A carrier for 1,000 kg racks has two driven wheels, each on a right-angle reducer that hangs under this part; the part joins it for good to a 20 mm mild steel arm running along the vehicle. Measured from the reducer's vertical centre line, with x toward the wheel, the reducer's 96 × 96 mm top face has through holes for four M10 screws from below at x = -35 and 20, y = ±36, and 6 mm dowel holes at x = -7.5, y = ±36, which set the axle square to the travel. The arm stands on top from x = 35 to 55, the wheel begins at x = 68, and its middle, at x = 93, pushes up with as much as 3,700 N. We need 300 a year.

The joint to the arm is permanent and the arm is mild steel, so I make this a laser-cut S235 plate and weld it on. It is 96 mm long like the reducer and runs from x = -48 to 62. That leaves 7 mm outside the arm for a fillet weld and 6 mm to the wheel.

The wheel pushes 48 mm outside the arm's middle: 3,700 × 48 = 178 N m. If all of that bent the plate where two screw holes leave 76 mm of its width, 76 × 10² / 6 = 1,270 mm³ would see 140 MPa, so 10 mm is enough. It also gives the M10 screws 10 mm of thread, and no nuts are needed above.

The four threads and two dowel holes are finished after welding. Otherwise the weld's pull would turn the axle out of square.

CAD program (OpenSCAD, mm):

```openscad
// Drive mount.

$fn = 96;

REDUCER_X = 310;
REDUCER = 96;
REDUCER_SCREWS = [for (u = [-35, 20], v = [-36, 36]) [u, v]];
REDUCER_DOWELS = [for (v = [-36, 36]) [-7.5, v]];
MOUNT_T = 10;
ARM_T = 20;
ARM_X = 355;
DOWEL_D = 6;
CORNER_R = 5;
eps = 0.01;

width = ARM_X + ARM_T / 2 + 7 - REDUCER_X + REDUCER / 2;

// Round holes through the plate.
module holes(places, d) {
    for (p = places)
        translate([p[0], p[1], -eps])
            cylinder(d = d, h = MOUNT_T + 2 * eps);
}

difference() {
    linear_extrude(MOUNT_T)
        translate([width / 2 - REDUCER / 2, 0])
            offset(r = CORNER_R)
                square([width - 2 * CORNER_R, REDUCER - 2 * CORNER_R], center = true);
    holes(REDUCER_SCREWS, 10);
    holes(REDUCER_DOWELS, DOWEL_D);
}
```
